Design the housing of a robot arm's large joint. It holds the drive cartridge and joins it to the neighbouring link, square to the joint's axis.

- Datum: the joint's axis at the reducer's seat, z toward the output.
- Cartridge: inserted from the output side. Flange 147 mm across from z = -4 to 11, body 120 mm below it, twelve M5 screws on a 132 mm circle that reach z = -14.
- Output: a turning collar starts at z = 31.5. A lip seal seats in a 148 mm bore before it.
- Rear: a 156 mm cover at z = -108, with four M3 screws on a 147 mm circle.
- Link: axis at z = -48. A 100 mm spigot enters up to 17 mm from a face 94 mm off the joint's axis. Eight radial M6 screws and a 4 mm dowel hold it.
- Leads pass from link to cartridge.
- Load: 484 N m, bending or twisting, and up to 892 N m in an emergency stop. Gypsum dust. 200 a year.

Two crossing tubes with a seat inside would waste most of a solid block, so the housing is sand cast in A356. That suits 200 a year. The barrel's two ends and the branch are open, which supports the core. Each opening is then milled in its own set-up.

The barrel is 156 mm across with walls of 4 to 5 mm, and 3 mm in a small patch above the seat, where the socket's floor cuts into it. Inside, a 12 mm thick ring takes the cartridge: a 120.1 mm bore centres it, and the M5 threads go through. At 892 N m each screw must hold 892 / 0.066 / 12 = 1126 N by friction. With a coefficient of 0.15 that takes 7.5 kN of clamping force, so the screws must be of class 12.9, tightened to 10 kN.

The branch is 114 mm across round a 100.1 mm socket. Bending at 892 N m gives 15 MPa in the full ring, and 23 MPa if a third is lost to screw holes. A 60 mm window lets leads through and leaves the rest of the barrel's wall to stiffen the branch. The rear ring is 9 mm thick for the cover's threads. Fillets of 3 mm soften the crossing.

The part in FreeCAD (millimetres):

```python
"""Large housing."""

import FreeCAD as App
import Part
from FreeCAD import Vector
from math import cos, radians, sin, tan

flange, pcd, screw, out_z = 147, 132, 5, 25
can, barrel, drop, branch, socket, window = 120, 156, 48, 94, 100, 60
CAN_FLANGE, RING_T, CAST_WALL = 4, 12, 5
SOCKET_WALL = 7
SOCKET_DEEP = 17
SOCKET_ROW = 9
SINK = 0.5
SLIP = 0.1
SOCKET_PIN = (4, 12)
mouth_z = out_z + 5.5
rear_z = -drop - socket / 2 - SOCKET_WALL - 3
DOWEL_PRESS = 0.03
PITCH = {3: 0.5, 4: 0.7, 5: 0.8, 6: 1, 8: 1.25, 10: 1.5, 12: 1.5}
CLEAR = {3: 3.4, 4: 4.5, 5: 5.5, 6: 6.6, 8: 9, 10: 11}
CORE = {3: 2.5, 4: 3.3, 5: 4.2, 6: 5, 8: 6.8, 10: 8.5, 12: 10.5}
X, Y, Z = Vector(1, 0, 0), Vector(0, 1, 0), Vector(0, 0, 1)


def circle(pcd, n, start=0):
    return [(pcd / 2 * cos(radians(start + 360 * k / n)), pcd / 2 * sin(radians(start + 360 * k / n))) for k in range(n)]


def rod(d, z0, z1):
    return Part.makeCylinder(d / 2, z1 - z0, Vector(0, 0, z0))


def on_branch(shape, x=0):
    """Lays a shape that stands on z = 0 along the branch, from x."""
    shape.Placement = App.Placement(Vector(x, 0, -drop), App.Rotation(Y, Z, X))
    return shape


def turned(profile):
    """Revolves a profile of (diameter, z) about z."""
    points = [Vector(d / 2, 0, z) for d, z in profile]
    face = Part.Face(Part.makePolygon(points + points[:1]))
    return face.revolve(Vector(0, 0, 0), Z, 360)


def hole(point, way, d, depth):
    """A hole from point into the work, with way pointing out of it."""
    return Part.makeCylinder(d / 2, depth, point, way * -1)


def blind(point, way, d, depth):
    """A drilled hole that ends in the drill's point."""
    tip = Part.makeCone(d / 2, 0, d / 2 * tan(radians(31)), point - way * depth, way * -1)
    return [hole(point, way, d, depth), tip]


def tapped(point, way, m, depth):
    """A blind thread, drilled three pitches deeper."""
    return [hole(point, way, m, depth)] + blind(point, way, CORE[m], depth + 3 * PITCH[m])


def countersunk(point, way, m, depth, sink=0):
    """Holes for ISO 10642 heads."""
    mouth = 1.12 * m + sink
    head = Part.makeCone(mouth, m / 2, mouth - m / 2, point, way * -1)
    return [hole(point, way, CLEAR[m], depth), head]


def housing_body():
    """The casting's outside, with a fillet round the branch that ends just short of the rear edge."""
    outer = socket + 2 * SOCKET_WALL
    body = rod(barrel, rear_z - 10, mouth_z).fuse(on_branch(Part.makeCylinder(outer / 2, branch))).removeSplitter()
    seam = [e for e in body.Edges if isinstance(e.Curve, Part.BSplineCurve)]
    body = body.makeFillet(2.99, seam)
    return body.cut(rod(barrel + 2, rear_z - 11, rear_z))


def branch_room(reach):
    shoulder = on_branch(Part.makeCylinder((socket - 6) / 2, branch + reach))
    shoulder = shoulder.cut(rod(barrel, -drop - socket, -drop + socket))
    return [shoulder, on_branch(Part.makeCylinder(window / 2, branch + reach))]


def housing_room(reach=1):
    """The core: it runs out of the three mouths by reach."""
    inside, seat = barrel - 2 * CAST_WALL, -CAN_FLANGE
    pilot, mouth = can + SLIP, flange + 1
    room = turned([
        (0, rear_z - reach), (barrel - 18, rear_z - reach), (barrel - 18, rear_z + RING_T), (inside, rear_z + RING_T + 4),
        (inside, seat - RING_T - 1), (inside - 2, seat - RING_T), (pilot, seat - RING_T),
        (pilot, seat), (mouth, seat), (mouth, mouth_z + reach), (0, mouth_z + reach)])
    return [room] + branch_room(reach)


housing = housing_body()
for room in housing_room():
    housing = housing.cut(room)
housing = housing.cut(Part.makeCone((flange + 1) / 2, (flange + 2) / 2, 0.5, Vector(0, 0, mouth_z - 0.5)))

bore = (socket + SLIP) / 2
housing = housing.cut(on_branch(Part.makeCylinder(bore, SOCKET_DEEP), branch - SOCKET_DEEP))
housing = housing.cut(on_branch(Part.makeCone(bore, bore + 0.5, 0.5), branch - 0.5))

drills = []
row = Vector(branch - SOCKET_ROW, 0, -drop)
outside = socket / 2 + SOCKET_WALL
for y, z in circle(2, 8, 22.5):
    way = Vector(0, y, z)
    drills += countersunk(row + way * outside, way, 6, SOCKET_WALL + 1, SINK)
# The dowel that clocks a spigot or tube in its socket, and takes the play out of the screws.
drills.append(hole(row + Z * outside, Z, SOCKET_PIN[0] - DOWEL_PRESS, SOCKET_WALL + 1))
for x, y in circle(pcd, 12, 15):
    drills.append(hole(Vector(x, y, -CAN_FLANGE), Z, screw, RING_T + 0.1))
for x, y in circle(barrel - 9, 4, 45):
    drills += tapped(Vector(x, y, rear_z), Z * -1, 3, 8)
for drill in drills:
    housing = housing.cut(drill)

result = housing.removeSplitter()
Part.show(result)
```
